Between a small servo motor and its strain-wave reducer sits this adapter, two to a robot and 400 a year. The reducer's top face is 73 mm across, with a 38 mm spigot 2 mm high. On its 65 mm circle are six M4 threads and, midway between them, six clear holes through which M4 screws arrive from the arm below and need a thread. The motor is 40 mm square with a 30 mm pilot 2.5 mm high, two M4 holes on a 46 mm circle and a shaft 25 mm long whose end must lie 9 mm below the reducer's top face. It has to fit in quarter turns, so that its plugs can face different ways; seen from the motor, two of its sides run 8° clockwise of a line through two opposite clear holes. The reducer is full of grease, which must not leak at either joint. Peak torque at the reducer's output is 18 N m.

The two pilots must be in line, so the adapter is turned, from 6061-T6 bar. Its height follows from the shaft: 25 - 9 = 16 mm.

It has two steps. The rim is 73 mm across and only 10 mm high, so M4 x 16 screws reach the reducer's threads. The boss is 56 mm across, which clears the screw heads by 1 mm. Six threads in the rim take the screws from below. 18 N m comes to 18 / (6 × 0.0325) = 92 N a screw, which friction carries.

Grease is kept in by an O-ring at each face. One lies round the reducer's spigot in a step 0.76 mm deep, which squeezes a 1 mm cord by a quarter. The other lies in a groove 1.2 mm deep under the motor and has a 1.5 mm cord. Four blind M4 threads, 9 mm deep, let the two-screw motor stand in quarter turns and open no way for grease.

The part in CadQuery (millimetres):

```python
"""Wrist adapter."""

import math
import cadquery as cq

PITCH = {3: 0.5, 4: 0.7, 5: 0.8, 6: 1.0}
CLEAR = {3: 3.4, 4: 4.5, 5: 5.5, 6: 6.6}
DRILL_POINT = 140
EDGE = 0.4  # broken edges
LEAD_IN = 0.5  # mouths of bores


class FRAME_40:
    pilot = 30
    circle = 46
    m = 4


class SIZE_14:
    od = 73
    pilot = 38
    pilot_h = 2
    ring = 65
    m = 4
    cord = 1.0
    rim = 10
    adapter = 16
    gland = 33
    motor = FRAME_40
    motor_turn = -8
    motor_tap = 9


RING_N = 6  # screws from the link, and as many between them from the adapter


class GLAND:  # the O-ring under each motor, squeezed by a fifth
    w = 2
    depth = 1.2


BOSS_D = 56


def revolved(profile):
    """A profile of (radius, z) turned about z."""
    return cq.Workplane("XZ").polyline(profile).close().revolve(360, (0, 0, 0), (0, 1, 0))


def drill_end(d, depth):
    return [(d / 2, -depth), (0, -depth - d / 2 / math.tan(math.radians(DRILL_POINT / 2)))]


def tapped(m, depth):
    """A blind thread, drilled three pitches deeper."""
    core = m - PITCH[m]
    return revolved([(0, 0), (m / 2, 0), (m / 2, -depth), (core / 2, -depth), *drill_end(core, depth + 3 * PITCH[m])])


def adapter_profile(unit):
    """Outside and inside, each from the reducer's side up. The step at the pilot squeezes the O-ring by a quarter."""
    r, e = unit.od / 2, EDGE
    outside = [(r - e, 0), (r, e), (r, unit.rim - e), (r - e, unit.rim),
               (BOSS_D / 2, unit.rim), (BOSS_D / 2, unit.adapter - e), (BOSS_D / 2 - e, unit.adapter)]
    pilot, bore, gland, room = unit.pilot / 2, unit.motor.pilot / 2, 0.76 * unit.cord, unit.pilot_h + 0.5
    inside = [(pilot + 1.4 * unit.cord, 0), (pilot + 1.4 * unit.cord, gland), (pilot + 0.3, gland), (pilot, gland + 0.3), (pilot, room),
              (bore, room), (bore, unit.adapter - LEAD_IN), (bore + LEAD_IN, unit.adapter)]
    return outside, inside


unit = SIZE_14

outside, inside = adapter_profile(unit)

link_holes = (
    cq.Workplane("XY")
    .polarArray(unit.ring / 2, 0, 360, RING_N)
    .circle(unit.m / 2)
    .extrude(unit.rim)
)
adapter_holes = (
    cq.Workplane("XY")
    .polarArray(unit.ring / 2, 180 / RING_N, 360, RING_N)
    .circle(CLEAR[unit.m] / 2)
    .extrude(unit.rim)
)
thread = tapped(unit.motor.m, unit.motor_tap).val()
motor_holes = (
    cq.Workplane("XY", origin=(0, 0, unit.adapter))
    .polarArray(unit.motor.circle / 2, 45 + unit.motor_turn, 360, 4)
    .eachpoint(lambda loc: thread.moved(loc), useLocalCoordinates=True)
)
gland_groove = (
    cq.Workplane("XY", origin=(0, 0, unit.adapter))
    .circle(unit.gland / 2 + GLAND.w)
    .circle(unit.gland / 2)
    .extrude(-GLAND.depth)
)

result = (
    revolved(outside + inside[::-1])
    .cut(link_holes)
    .cut(adapter_holes)
    .cut(motor_holes)
    .cut(gland_groove)
)
```
